On each arm of an expandable pastry cutter, a 4 mm pin slides along a slot and carries the rear ends of one or two links. This part sits on the pin, between the arm's top face and the links.

Requirements:

- Hold the link 1.5 mm above the arm, level with the links' front ends.
- Slide along the arm, which is 10 mm wide with a 4.2 mm slot. Never drop into the slot.
- Leave room for the same part on the next arm, whose pin comes as near as 11.2 mm.
- On two of the five arms, pass on the squeeze of an M4 screw tightened by hand to 0.7 N m, roughly 900 N.
- Survive hot washing, flour and butter.
- 250,000 a year.

A plain ring does this job. It is blanked from 430 stainless strip 1.5 mm thick and held to 0.02 mm, so the strip's gauge alone sets the height of the links.

The 4.2 mm bore runs freely on the 4 mm pin. At 9 mm across, the ring reaches 2.4 mm past the slot on each side, stays within the arm's width and leaves 2.2 mm to the ring on the next arm. Its outer edges are rounded by 0.2 mm, so they do not scrape along the arm.

Beside the slot about 23 mm² of flat face remains in contact. The 900 N squeeze is then about 39 MPa, which soft strip bears without hardening.

CAD program (CadQuery, mm):

```python
"""Spacer."""

import cadquery as cq

WASHER_D = 9
WASHER_EDGE_R = 0.2
SPACER_BORE = 4.2
SPACER_T = 1.5  # keeps the links' rear ends level with their front ends

result = (
    cq.Workplane("XY")
    .circle(WASHER_D / 2)
    .extrude(SPACER_T)
    .edges("%CIRCLE")
    .fillet(WASHER_EDGE_R)
    .faces(">Z")
    .workplane(origin=(0, 0, SPACER_T))
    .hole(SPACER_BORE)
)
```
